Two identical rails hold the electrical backplate of a machine cabinet. Heights are from the cabinet floor's top face, lengths from the inner face of the left wall.

- The lower rail stands on the floor, at 0. The upper one hangs under two girders at 522, centred at 38.5 and 933.5 along. Both are welded.
- The backplate lies against the rails' front faces. Its M6 screws are at 233.5, 588.5 and 933.5 along, at heights of 20 and 462. The plate is fitted from the front, with no access behind.
- A partition stands at 1,038.5. Cables pass between it and the rails' ends and need about 80 mm.
- Backplate with its units: 250 N, and three times that in transport.
- Painted with the cabinet, indoors. 240 a year.

One section has to serve both places, and the upper one sets its height. The girders end at 522 and the screws lie at 462, 60 mm lower, so an 80 mm tall rail reaches 20 mm below the holes' centres. Standing on the floor, the same rail has its holes at 20, just where the lower screws are.

I use S235 tube, 80 x 25 x 3 mm, sawn to 953.5 mm. That leaves 85 mm to the partition for the cables. Strength is ample: 750 N spread over the 895 mm between girders gives 84 N m, or 8 MPa.

With no access behind and a wall of only 3 mm, the screws go into blind rivet nuts. Each hole is 9 mm, countersunk to 11, so that the nut's head sits flush and the backplate lies flat on the tube.

The model, in CadQuery:

```python
"""Panel rail, modelled about the tube's middle, its front face toward -y.

PANEL_RAIL_END and PANEL_SCREW_X count from the left wall's outer face, SKIN further left than the brief's lengths.
"""

import cadquery as cq

RIVET_NUT = (9, 11, 7.5, 14)  # M6: hole, countersunk head, where its thread begins and ends
SKIN = 1.5
PANEL_RAIL = (25, 80, 3)
PANEL_RAIL_END = 955
PANEL_SCREW_X, PANEL_SCREW_IN = (235, 590, 935), 20


def tube(width, height, wall, length):
    """Rectangular tube along x about the origin: width along y, height along z."""
    bore = cq.Workplane().box(length, width - 2 * wall, height - 2 * wall).edges("|X").fillet(1)
    return cq.Workplane().box(length, width, height).edges("|X").fillet(wall + 1).cut(bore)


result = (
    tube(*PANEL_RAIL, PANEL_RAIL_END - SKIN)
    .copyWorkplane(cq.Workplane("XZ", origin=(0, -PANEL_RAIL[0] / 2, 0)))
    .pushPoints([(x - (PANEL_RAIL_END + SKIN) / 2, PANEL_SCREW_IN - PANEL_RAIL[1] / 2) for x in PANEL_SCREW_X])
    .cskHole(*RIVET_NUT[:2], 90, depth=PANEL_RAIL[2])
)
```
